- Shuts the opening through which a driver reaches screws inside a small zinc gearbox. It must sit flush with the outside, keep dust out and not rattle.
- Datum: the box's outer end face, and the opening's top edge under the cover.
- Opening: 28 wide at the top, 27.6 at the bottom, 19 high.
- A groove runs down each side, 1.1 deeper than the opening's edge. It lies 1.0 to 2.6 behind the outer face at the top and 1.2 to 2.4 at the bottom.
- The cover closes the top. A rib on it hangs 1.2 down, 2.4 behind the outer face, over the middle 20 mm.
- No load but handling. It goes in from the top, once, before the cover.
- 60,000 a year.

The plate has to slide down two tapering grooves and end up tight and flush, without a screw. I die-cast it in zinc to final size, to match the box and avoid machining.

It is 18.9 high, 0.1 under the opening, and 2.2 thick, which leaves 0.2 to the cover's rib. A tongue along each side reaches to within 0.1 of the groove's side wall. Its front face follows the groove's taper, so it lies flat against the lip.

From front to back the groove has 0.2 to 0.4 to spare, so a plain plate would rattle. A small rib on the back of each tongue, 0.7 wide at its foot and 0.2 at its crest, stands 0.08 beyond the groove's rear wall. It crushes as the plate is pressed down and pushes the tongue forward against the lip, which sets the outside flush.

The inner face is recessed by 1.0. That leaves 1.2 in the middle, about the tongues' thickness, and saves zinc.

The part in build123d (millimetres):

```python
"""End plate. Z = 0 is its outer face, and Y runs up from the window's sill. Crush ribs press its tongues against the housing's lips."""

from math import radians, tan
from build123d import *

COVER_T = 2
WINDOW_W, WINDOW_DEPTH = 28, 21
LIP_T, GROOVE_W, GROOVE_IN, GROOVE_DRAFT = 1, 1.6, 1.1, 0.6
PLATE_PLAY, PLATE_T, PLATE_RECESS, PLATE_RIM = 0.1, 2.2, 1, 2.6
CRUSH_W, CRUSH_TIP, CRUSH = 0.7, 0.2, 0.08


def lean(height, draft):
    return height * tan(radians(draft))


def window_half_width(depth):
    return WINDOW_W / 2 - lean(depth - COVER_T, GROOVE_DRAFT)


PLATE_H = WINDOW_DEPTH - COVER_T - PLATE_PLAY

ends = [(0, WINDOW_DEPTH), (PLATE_H, WINDOW_DEPTH - PLATE_H)]  # height on the plate, depth in the box
with BuildPart() as plate:
    for y, depth in ends:
        face, lip = window_half_width(depth) - PLATE_PLAY, LIP_T + lean(depth - COVER_T, GROOVE_DRAFT)
        side = [(face, 0), (face, lip), (face + GROOVE_IN, lip), (face + GROOVE_IN, PLATE_T)]
        with BuildSketch(Plane.XZ.offset(-y)):
            Polygon(*side, *[(-x, z) for x, z in reversed(side)], align=None)
    loft()
    for side in (-1, 1):
        for y, depth in ends:
            crest = LIP_T + GROOVE_W - lean(depth - COVER_T, GROOVE_DRAFT) + CRUSH
            x = side * (window_half_width(depth) + GROOVE_IN / 2)
            with BuildSketch(Plane.XZ.offset(-y)):
                Polygon((x - CRUSH_W / 2, PLATE_T), (x + CRUSH_W / 2, PLATE_T), (x + CRUSH_TIP / 2, crest), (x - CRUSH_TIP / 2, crest), align=None)
        loft()
    with BuildSketch(Plane.XY.offset(PLATE_T)):
        with Locations((0, PLATE_H / 2)):
            RectangleRounded(WINDOW_W - 2 * PLATE_RIM, PLATE_H - 2 * PLATE_RIM, 2)
    extrude(amount=-PLATE_RECESS, taper=15, mode=Mode.SUBTRACT)

result = plate.part
```
